Job: hold a geared motor in line with a drive shaft that comes out of a pulley housing, with room for the coupling between them. Datum: the housing's side face and the shaft's axis.

- Housing: a recess 24 in diameter and 5 deep, and four M4 threads at ±24.5 along the rail, ±7.3 in height.
- The drive shaft, 8 in diameter, ends 18 mm outside the face.
- Gear head: 45 mm square, with a centring spigot 26 x 2, four M3 threads on a 35 mm circle at 45°, and an 8 mm output shaft that stands out 16 mm.
- The coupling, 25 in diameter and 26 long, is already on the output shaft. A key must reach its clamp screws from the side.
- The M4 screws are turned with a straight 3 mm key while the motor is in place.
- Load: 0.95 N m, and a 0.5 kg motor overhanging.
- 800 a year.

Shaft, gap and output shaft set the length: 18 + 3 + 16 = 37 mm. I mill the cage from one block of 6061, so both centrings keep to one axis.

A 23.96 mm spigot enters the housing. At the other end a 26 mm bore centres the gear head and lets the 25 mm coupling pass through. Between them a window 35 x 28 mm runs right through and gives the key its way to the clamp screws. Two 5 mm webs remain. They stand about 20 mm from the axis, so 0.95 N m puts only some 24 N on each.

The M3 heads seat on the 3 mm end plate, and go in through 6 mm holes in the flange. The body is 34 wide, which leaves the M4 heads free beside it, sunk in the 6 mm flange. At 24.5 mm from the axis, a straight key just passes the gear head. Four spare holes lie further out.

CAD program (build123d, mm):

```python
"""Coupling cage. The gear head's screws and their key go in through the flange."""

import math
from build123d import *

LEAD_IN = 0.5
PILOT_D = 24
SIDE_HOLE_X, SIDE_HOLE_Z = 24.5, 7.3  # M4, for a coupling cage; far enough out for a straight key to pass the gear head
EDGE_BREAK = 0.3
SLIP = 0.02
FLANGE_W, FLANGE_H, FLANGE_T, FLANGE_R = 62, 49, 6, 3
SPARE_HOLE_Z = 19.5
CAGE_L, CAGE_W, CAGE_WEB, CAGE_END = 37, 34, 5, 3
CAGE_WINDOW_R = 5.2
CAGE_SHAFT_HOLE, CAGE_PILOT_L, CAGE_SEAT = 12, 3, 2
GEAR_S = 45
GEAR_PILOT = 26
GEAR_PCD = 35
CLEAR = {3: 3.4, 4: 4.5, 5: 5.5}
UP = (Align.CENTER, Align.CENTER, Align.MIN)
DOWN = (Align.CENTER, Align.CENTER, Align.MAX)
SIDES = (-1, 1)


def between(a0, a1, b0, b1, radius=0):
    """A rectangle from a0 to a1 and from b0 to b1."""
    with BuildSketch() as shape:
        with Locations(((a0 + a1) / 2, (b0 + b1) / 2)):
            Rectangle(abs(a1 - a0), abs(b1 - b0))
        if radius:
            fillet(shape.vertices(), radius)
    return shape.sketch


def facing(point, way):
    """A place whose z axis points along way."""
    return Plane(point, z_dir=way).location


CAGE_BOLTS = [(a * SIDE_HOLE_X, b * SIDE_HOLE_Z) for a in SIDES for b in SIDES]
CAGE_SPARES = [(a * SIDE_HOLE_X, b * SPARE_HOLE_Z) for a in SIDES for b in SIDES]
GEAR_BOLTS = [(a * GEAR_PCD / 2 * math.cos(math.pi / 4), b * GEAR_PCD / 2 * math.sin(math.pi / 4)) for a in SIDES for b in SIDES]
CAGE_COUNTERBORE, GEAR_BOLT_WAY = 7.5, 6


def cage_window():
    return between(CAGE_WEB - GEAR_S / 2, GEAR_S / 2 - CAGE_WEB, FLANGE_T, CAGE_L - CAGE_END, CAGE_WINDOW_R)


with BuildPart() as cage:
    with BuildSketch():
        RectangleRounded(FLANGE_W, FLANGE_H, FLANGE_R)
    extrude(amount=FLANGE_T)
    Box(CAGE_W, GEAR_S, CAGE_L, align=UP)
    Cylinder((PILOT_D - 2 * SLIP) / 2, CAGE_PILOT_L, align=DOWN)
    chamfer(cage.edges().group_by(Axis.Z)[0], EDGE_BREAK)
    with Locations((0, 0, CAGE_L)):
        CounterBoreHole(CAGE_SHAFT_HOLE / 2, GEAR_PILOT / 2, CAGE_L - FLANGE_T)
        CounterSinkHole(GEAR_PILOT / 2, GEAR_PILOT / 2 + LEAD_IN, LEAD_IN, 90)
    extrude(Plane.YZ * cage_window(), CAGE_W / 2, both=True, mode=Mode.SUBTRACT)
    with Locations(*[(x, y, FLANGE_T) for x, y in CAGE_BOLTS + CAGE_SPARES]):
        CounterBoreHole(CLEAR[4] / 2, CAGE_COUNTERBORE / 2, FLANGE_T - CAGE_SEAT, FLANGE_T)
    with Locations(*[facing((x, y, 0), (0, 0, -1)) for x, y in GEAR_BOLTS]):
        CounterBoreHole(CLEAR[3] / 2, GEAR_BOLT_WAY / 2, CAGE_L - CAGE_END, CAGE_L)

result = cage.part
```
